This gear turns the output shaft of a small positioning drive, meshing one to one at 90 degrees with a pinion of 16 straight teeth, module 2.5, pressure angle 20 degrees, face width 8.5 mm; positions run along the output shaft from the point where the axes cross. The shaft offers a 16 r6 seat from a shoulder at 16 mm to a shim at 29 mm, with a 5 mm wide key standing 2 mm proud, and the surrounding bore is 44 mm, narrowing to 28 mm from 27 mm onward. It runs in grease at 15 N m and 27 rpm, must hold 25 N m at rest, and takes half of a mesh play of about 0.35 degrees; 2,000 are needed a year.

The holding torque sets the teeth: 25 N m at a mean radius of 17 mm is 1,470 N, or about 250 MPa at the root. Case-hardened 16MnCr5 carries that with a hard flank. The blank is turned, the 16 straight teeth are milled, and the bore is ground after hardening.

Full tooth tips would measure 43.54 mm and leave only 0.23 mm to the 44 mm bore, so the outside is turned to 42.4 mm. Behind the teeth a 27 mm hub reaches back to the shim and enters the 28 mm bore with 0.5 mm all round.

The bore is 16 H6. Even the loosest pairing grips with 0.012 mm, which carries roughly 28 N m by friction, so the key does not work to and fro in its 5 mm keyway. Each tooth is 0.06 mm thin; the pair then has 0.12 mm at a radius of 20 mm, or 0.34 degrees.

CAD program (CadQuery, mm):

```python
"""Bevel gear. The axes cross at z = 0 and the gear lies below it: a position of 16 mm is z = -16."""

import math
import cadquery as cq

EDGE = 0.3  # edge break of turned pieces
PRESSURE_ANGLE = 20
KEY_WIDTH, KEY_HUB_DEPTH = 5, 2.3
BEVEL_MODULE, BEVEL_TEETH, BEVEL_FACE, BEVEL_THIN = 2.5, 16, 8.5, 0.06  # thin: the tooth's share of the backlash
BEVEL_D, BEVEL_FRONT, BEVEL_BACK = 42.4, 16, 23.5
BEVEL_CONE = BEVEL_MODULE * BEVEL_TEETH / math.sqrt(2)
BEVEL_ROOT_ROUND = 0.7
GEAR_BORE = 16
GEAR_BORE_EDGE = 0.4
GEAR_HUB_D = 27
GEAR_MOUNT = 29


def half_tooth(teeth, r):
    """Half the angle that an involute tooth fills at radius r, in radians."""
    alpha = math.radians(PRESSURE_ANGLE)
    there = math.acos(min(BEVEL_MODULE * teeth / 2 * math.cos(alpha) / r, 1))
    return (math.pi / 2 - BEVEL_THIN / BEVEL_MODULE) / teeth + math.tan(alpha) - alpha - math.tan(there) + there


def on_cone(distance, height):
    """(r, z) of a point on a mitre gear: distance from the apex along the pitch cone, height above it."""
    return (distance + height) * math.sqrt(0.5), (height - distance) * math.sqrt(0.5)


def bevel_blank():
    """The contour of the toothed part, from its back to its front face."""
    toe = BEVEL_CONE - BEVEL_FACE
    slope = BEVEL_MODULE / BEVEL_CONE
    heel = BEVEL_D * math.sqrt(0.5)
    return [on_cone(BEVEL_CONE, BEVEL_CONE - BEVEL_BACK * math.sqrt(2)), on_cone(BEVEL_CONE, heel - BEVEL_CONE), on_cone(heel / (1 + slope), slope * heel / (1 + slope)),
            on_cone(toe, slope * toe), on_cone(toe, toe - BEVEL_FRONT * math.sqrt(2))]


def bevel_flank():
    """(across, height) of one flank of a tooth gap on the back cone, from the root's edge to beyond the tip."""
    teeth = BEVEL_TEETH * math.sqrt(2)
    base = 1.01 * BEVEL_CONE * math.cos(math.radians(PRESSURE_ANGLE))
    gaps = [(r, math.pi / teeth - half_tooth(teeth, r)) for r in (base, BEVEL_CONE + 0.4, BEVEL_CONE + 1.15 * BEVEL_MODULE)]
    flank = [(r * math.sin(a), r * math.cos(a) - BEVEL_CONE) for r, a in gaps]
    return [(flank[0][0], BEVEL_ROOT_ROUND - 1.25 * BEVEL_MODULE), *flank]


def bevel_gap():
    """The gap on +x, which narrows toward the apex."""
    sections = []
    for distance in (BEVEL_CONE - BEVEL_FACE - 1.5, BEVEL_CONE + 1.5):
        k = distance / BEVEL_CONE
        r, z = on_cone(distance, 0)
        right = [(k * u, k * v) for u, v in bevel_flank()]
        left = [(-u, v) for u, v in right]
        section = (
            cq.Workplane(cq.Plane(origin=(r, 0, z), xDir=(0, 1, 0), normal=(1, 0, -1)))
            .moveTo(*left[0])
            .threePointArc((0, -1.25 * BEVEL_MODULE * k), right[0])
            .lineTo(*right[1])
            .threePointArc(right[2], right[3])
            .lineTo(*left[3])
            .threePointArc(left[2], left[1])
            .close()
        )
        sections.append(section.val())
    return cq.Workplane(obj=cq.Solid.makeLoft(sections, True))


GEAR_BLANK = [(GEAR_HUB_D / 2 - EDGE, -GEAR_MOUNT), (GEAR_HUB_D / 2, EDGE - GEAR_MOUNT), (GEAR_HUB_D / 2, -BEVEL_BACK), *bevel_blank()]
GEAR_HOLE = [
    (GEAR_BORE / 2 + GEAR_BORE_EDGE, -BEVEL_FRONT),
    (GEAR_BORE / 2, -BEVEL_FRONT - GEAR_BORE_EDGE),
    (GEAR_BORE / 2, GEAR_BORE_EDGE - GEAR_MOUNT),
    (GEAR_BORE / 2 + GEAR_BORE_EDGE, -GEAR_MOUNT),
]

gear = cq.Workplane("XZ").polyline(GEAR_BLANK + GEAR_HOLE).close().revolve(360, (0, 0, 0), (0, 1, 0))
keyway = (
    cq.Workplane("XY", origin=(0, 0, -GEAR_MOUNT))
    .box(GEAR_BORE / 2 + KEY_HUB_DEPTH, KEY_WIDTH, GEAR_MOUNT, centered=(False, True, False))
)
gear = gear.cut(keyway)

gap = bevel_gap()
for i in range(BEVEL_TEETH):
    gear = gear.cut(gap.rotate((0, 0, 0), (0, 0, 1), (i + 0.5) * 360 / BEVEL_TEETH))

result = gear
```
